- Holds one front corner of a tracked vehicle to a trailer bed.
- Sits on the outer face of the hull side, an 8 mm aluminium plate, centred 236 mm behind the vehicle's front and 368 mm above ground. Its flat faces slope 37° down to the rear.
- The track's inner edge runs 65 mm outboard of that face.
- Takes a shackle with a 16 mm pin.
- Strap pull: 3.6 kN, forward and down at 45°.
- Mud, rain and road salt.
- 80 a year.

A strap pulling down and forward bends an eye that lies flat across it, so this one stands on edge, nearly in line with the strap. The eye is laser cut from 15 mm 5052 aluminium, which welds directly to the aluminium hull.

At the 37° slope in the brief, the strap would run within 8° of square to the eye's faces and drag the shackle sideways along its pin. With the shackle's bow turned outboard, the strap could sit about 50 mm beyond the pin, and even a root 68 mm long would see 3,600 x 72 / 2,550 = 102 MPa, which is past the yield of 5052 softened by welding, about 65 MPa. So the eye is welded on a quarter turn from that slope: its faces slope 53° down to the front, within 8° of the strap's line. This departs from the brief's slope but not from its position, and the hull's designer is asked to have the welding fixture hold the eye this way. The model below already has the quarter turn, so its placing on the hull stays as it is.

The root is 52 mm long and the hole is 22 mm out. The strap pulls with 3,560 N along the plate and 510 N across it, so the root sees 3,560 x 22 / 6,760 + 510 x 22 / 1,950 = 17 MPa, about a quarter of that yield. A 68 mm root would end 6 mm from the hull side's sloping lower edge, too near for the weld round it. With 52 mm, 14 mm remains.

The 20 mm hole passes the 16 mm pin and lets the shackle tilt by about 13°, more than the 8° it needs to follow the strap. Outside the hole 14 mm of metal remains, and beside it, where the pin bears, 13 mm. The eye stands out 46 mm, so it stays 19 mm clear of the track's edge. Rounded outer corners of 18 mm keep straps from catching.

CAD program (CadQuery, mm):

```python
"""Tie-down: x runs outboard from the middle of its root on the hull side, z square to the 37 degree slope in the brief."""

import cadquery as cq

LUG_T = 15

# stood on edge to lie along the strap
eye = (
    cq.Workplane("XZ")
    .polyline([(0, -26), (46, -20), (46, 20), (0, 26)])
    .close()
    .extrude(LUG_T / 2, both=True)
    .edges(">X and |Y")
    .fillet(18)
)
eye = eye.cut(cq.Workplane("XZ").center(22, 0).circle(20 / 2).extrude(LUG_T, both=True))

result = eye
```
